The rod carries an air cylinder's force from piston to load. Let z = 0 be the piston's front face, with the load towards +z.

- **Piston:** 19.5 mm long, 7 mm bore with 0.5 mm chamfers, clamped from behind by an M7x1 nut threaded 12 mm deep. The clamp force is 4.3 kN.
- **Cushion boss:** a loose plastic sleeve of 10.2 mm bore, chamfered 0.3 mm at its load end, in front of the piston. It must stop against a step at z = 21.
- **Guide and seal:** a 12 mm bush and a polyurethane lip seal.
- **Load:** M10x1.25 threaded end, 22 mm long, from a shoulder at z = 88.5; 10 mm spanner flats just behind it.

It pushes with 1,448 N and pulls with 1,244 N at the 18 bar proof, and takes 30 N sideways at the outer shoulder. The outer end works in moisture and dirt. 50,000 a year.

A rod in the open needs to resist rust without a coating that the seal could wear through, so I use stainless 420. It is turned from bar, and the running face is ground to 11.97 mm for the bush.

The diameters step down towards the piston, so everything slides on from one end: 10 mm for the cushion boss, 6.96 mm for the piston, then the M7 thread. The seat against the piston runs from 8 to 10 mm diameter, 28 mm². A 0.4 mm radius in its corner eases the stress and clears the piston's chamfer.

The thread's relief is the weakest section, at 5.7 mm: (4.3 + 1.24) kN / 25.5 mm² = 217 MPa at proof. It starts 1 mm inside the piston, so the nut bears on the piston and not on the rod.

At the load end, flats 6 mm long are milled behind the shoulder. A 30° lead, 0.8 mm long, lets the rod seal pass over the shoulder's edge. The seal must cross the flats too, and square steps at their inner ends, 1 mm high, would catch and cut its lip. So each flat has a 30° ramp, 1.7 mm long, from its inner end up to the full diameter, and the edges are brushed smooth. With the rod drawn in, the ramps end 0.8 mm outside the seal's lip.

CAD program (CadQuery, mm):

```python
"""Piston rod. z = 0 is the shoulder that the piston is drawn against."""

from math import radians, tan
import cadquery as cq

STROKE = 25
ROD_D = 12
LENGTH = 94 + STROKE  # L8 + stroke
TRAVEL = STROKE + 0.5  # the stroke's tolerance is +2/0
ROD_OUT, ROD_FLATS = 26, 10  # WH, SW
END_D = 10
END_L = 22
CAP_L = 28
SPIGOT_L = 8
SPIGOT_END = CAP_L + SPIGOT_L
LEAD_ANGLE = 30
FLATS_L, END_EDGE, ROD_LEAD = 6, 0.9, 0.8
END_RELIEF_D, RELIEF_W = 8.3, 2
FIT = 0.04
MOULDED_PLAY = 0.2
GROUND_D = ROD_D - 0.03  # f7 for the bush
SHOULDER_R = 0.4
PISTON_EDGE = 0.3
PISTON_BORE = 7
PLUNGER_BORE = 10.2
PLUNGER_L = 21
STUB_D = 7
STUB_L = 10
STUB_RELIEF_D = 5.7
STUB_EDGE = 0.7
BUFFER_H = 1
PISTON_L = LENGTH - TRAVEL - 2 * (SPIGOT_END + BUFFER_H)
PISTON_X = SPIGOT_END + BUFFER_H + PISTON_L  # the piston's front face, retracted
SHOULDER_Z = LENGTH + ROD_OUT - PISTON_X
PLUNGER_SEAT_D = PLUNGER_BORE - MOULDED_PLAY
STUB_Z = RELIEF_W / 2 - PISTON_L  # the piston's seat ends inside it, so that the nut bears on the piston


def slope(degrees):
    return tan(radians(degrees))


tail, tip = -PISTON_L - STUB_L, SHOULDER_Z + END_L
piston_seat_r = (PISTON_BORE - FIT) / 2

# half section, from the tail up to the tip
rod = (
    cq.Workplane("XZ")
    .moveTo(0, tail)
    .lineTo(STUB_D / 2 - STUB_EDGE, tail)
    .lineTo(STUB_D / 2, tail + STUB_EDGE)
    .lineTo(STUB_D / 2, STUB_Z - RELIEF_W)
    .lineTo(STUB_RELIEF_D / 2, STUB_Z - RELIEF_W)
    .lineTo(STUB_RELIEF_D / 2, STUB_Z)
    .lineTo(piston_seat_r - PISTON_EDGE, STUB_Z)
    .lineTo(piston_seat_r, STUB_Z + PISTON_EDGE)
    .lineTo(piston_seat_r, -SHOULDER_R)
    .tangentArcPoint((SHOULDER_R, SHOULDER_R))
    .lineTo(PLUNGER_SEAT_D / 2, 0)
    .lineTo(PLUNGER_SEAT_D / 2, PLUNGER_L - SHOULDER_R)
    .tangentArcPoint((SHOULDER_R, SHOULDER_R))
    .lineTo(GROUND_D / 2, PLUNGER_L)
    .lineTo(GROUND_D / 2, SHOULDER_Z - ROD_LEAD)
    .lineTo(GROUND_D / 2 - ROD_LEAD * slope(LEAD_ANGLE), SHOULDER_Z)
    .lineTo(END_RELIEF_D / 2, SHOULDER_Z)
    .lineTo(END_RELIEF_D / 2, SHOULDER_Z + RELIEF_W)
    .lineTo(END_D / 2, SHOULDER_Z + RELIEF_W)
    .lineTo(END_D / 2, tip - END_EDGE)
    .lineTo(END_D / 2 - END_EDGE, tip)
    .lineTo(0, tip)
    .close()
    .revolve(360, (0, 0, 0), (0, 1, 0))
)

# spanner flats, each with a ramp at its inner end that lifts the rod seal's lip; their edges are brushed smooth
flat = (
    cq.Workplane("XZ")
    .moveTo(ROD_FLATS / 2, SHOULDER_Z)
    .lineTo(ROD_FLATS / 2, SHOULDER_Z - FLATS_L)
    .lineTo(ROD_D, SHOULDER_Z - FLATS_L - (ROD_D - ROD_FLATS / 2) / slope(LEAD_ANGLE))
    .lineTo(ROD_D, SHOULDER_Z)
    .close()
    .extrude(ROD_D / 2, both=True)
)
rod = rod.cut(flat).cut(flat.rotate((0, 0, 0), (0, 0, 1), 180))

result = rod
```
